A small gear motor swings the bent steel finger that turns pages in a book scanner. Join the finger's rod to the motor's shaft.

Heights are from the outer face of the plate that carries the motor, along the shaft:
- Motor shaft: 4 mm, ends at 10 mm, with a flat 0.5 mm deep along its last 9 mm.
- Finger rod: 4 mm, starts at 10 mm. Its flat is 0.4 mm deep, from 2 to 8 mm beyond its end, and faces the same way.
- Four screw heads on that face, 2.5 mm high, leave 12 mm clear in diameter.
- A home switch looks up at 2.8 mm height, 16.5 mm off the axis. When the finger is parked, steel on the flats' side must stand within 1 mm of it.

Torque: 0.4 N m at most, both ways. The finger must come off for replacement and go back at the same angle. 60 a year.

A rigid sleeve is enough, since the rod has no bearing of its own to fight with. It is turned from 6061 bar, 10 mm in diameter and 18 mm long. That fits inside the screw heads, stands 1 mm off the motor's plate and grips 9 mm of each shaft. One reamed 4 mm bore keeps the two in line.

Two M3 holes, 5 mm either side of the middle and on the same side, take set screws that bear on the flats. The flats fix the angle, so a new finger returns to the same position, and torque doesn't depend on friction alone. The 3 mm wall gives the motor-side screw six turns of thread. The finger-side one is 3 mm long and reaches 0.4 mm into the bore to its flat, so it has five.

The motor-side screw is a 16 mm long steel one. It reaches 17.5 mm from the axis, swings 1 mm above the screw heads and passes 0.7 mm above the home switch, so it doubles as the switch's target and saves a separate flag.

The part in FreeCAD (millimetres):

```python
"""Coupling. z = 0 is its middle, where the shafts meet, 10 mm from the motor's plate; z runs toward the finger, and x points to the flats."""

import FreeCAD as App
import Part
from FreeCAD import Vector

STALK_D = 4
CHAMFER = 0.5  # outer edge at the finger's end
X = Vector(1, 0, 0)

COUPLING = (10, 18)

r, half = COUPLING[0] / 2, COUPLING[1] / 2
sleeve = Part.makeCylinder(r, 2 * half, Vector(0, 0, -half))
sleeve = sleeve.makeChamfer(CHAMFER, [e for e in sleeve.Edges if e.CenterOfMass.z > half - 0.01])
sleeve = sleeve.cut(Part.makeCylinder(STALK_D / 2, 2 * half + 2, Vector(0, 0, -half - 1)))
for z in (-5, 5):
    sleeve = sleeve.cut(Part.makeCylinder(3 / 2, r + 1, Vector(0, 0, z), X))

result = sleeve
Part.show(result)
```
